Toothed rubber belts drive a pool cleaning robot, and between the wheels each belt needs rollers that carry its inner side and stop it wandering inboard. A roller turns under water at about 130 rpm on a fixed plastic post, 10.2 mm at its inner shoulder and tapering to 9.8 mm at the outer stop, 21.3 mm away; it takes up to 50 N. The belt's teeth are 4.3 mm high and 18 mm wide, their tips run 13 mm from the post's axis, and their inner ends lie 3.55 mm outboard of the shoulder. The yearly need is 180,000.

The belt rides on its tooth tips, so the tread is a plain 26 mm drum. A flange 3 mm higher stands beside the inner ends of the teeth and stops the belt there. It stays about 1.3 mm short of the belt's band, so it never lifts it.

The material is acetal, which runs on a wet post without grease. The bore leaves at least 0.3 mm of play. It is narrowest in the middle, so only one half of it lies along the post at a time, but 50 N over 10 × 10 mm is still only 0.5 MPa. At 20.5 mm long, the roller has 0.8 mm of end play between its stops.

It is injection moulded. Solid, it would have 8 mm of plastic between bore and tread and would sink. Coring from both ends leaves walls near 2.3 mm and a 2.4 mm web in the middle. The mould parts at the flange, so no seam crosses the tread.

CAD program (FreeCAD, mm):

```python
"""Guide roller."""

import math
import FreeCAD as App
import Part
from FreeCAD import Vector

DRAFT = 0.6  # bosses, ribs and bores
WET_PLAY = 0.3
BELT_X, BELT_W, BELT_TOOTH_W = 173, 26.5, 18
GUIDE_R, GUIDE_X, GUIDE_W = 13, 174, 20.5
POST_D = 10
GUIDE_FLANGE_R = 16


def slope(degrees):
    return math.tan(math.radians(degrees))


def turned(*points):
    """A polygon of (r, z) points, revolved about z."""
    corners = [Vector(r, 0, z) for r, z in points]
    profile = Part.Face(Part.makePolygon(corners + corners[:1]))
    return profile.revolve(Vector(0, 0, 0), Vector(0, 0, 1), 360)


GUIDE_FLANGE_Z = BELT_X + (BELT_W - BELT_TOOTH_W) / 2 - 0.4 - GUIDE_X - GUIDE_W / 2


def make_guide_roller():
    """The flange bears on the inner ends of the belt's teeth, and stops the belt inboard.

    z = 0 is the middle of the roller's length, and z points outboard. BELT_X and GUIDE_X are the inner edges of belt and roller, from the robot's middle.
    """
    half, bore, lean, flange = GUIDE_W / 2, POST_D / 2 + WET_PLAY / 2, GUIDE_W / 2 * slope(DRAFT), GUIDE_FLANGE_Z
    hollow = [(bore + lean, half - 0.4), (bore + 0.5, half), (bore + 2.3, half), (bore + 2.5, 1.2), (GUIDE_R - 2.3, 1.2), (GUIDE_R - 2.1, half)]
    rim = [(GUIDE_R - 0.6, half), (GUIDE_R - lean, half - 0.5), (GUIDE_R + lean, flange), (GUIDE_FLANGE_R, flange - 0.3), (GUIDE_FLANGE_R + 0.1, -half)]
    return turned((bore, 0), *hollow, *rim, *[(r, -z) for r, z in hollow[::-1]])


result = make_guide_roller()
Part.show(result)
```
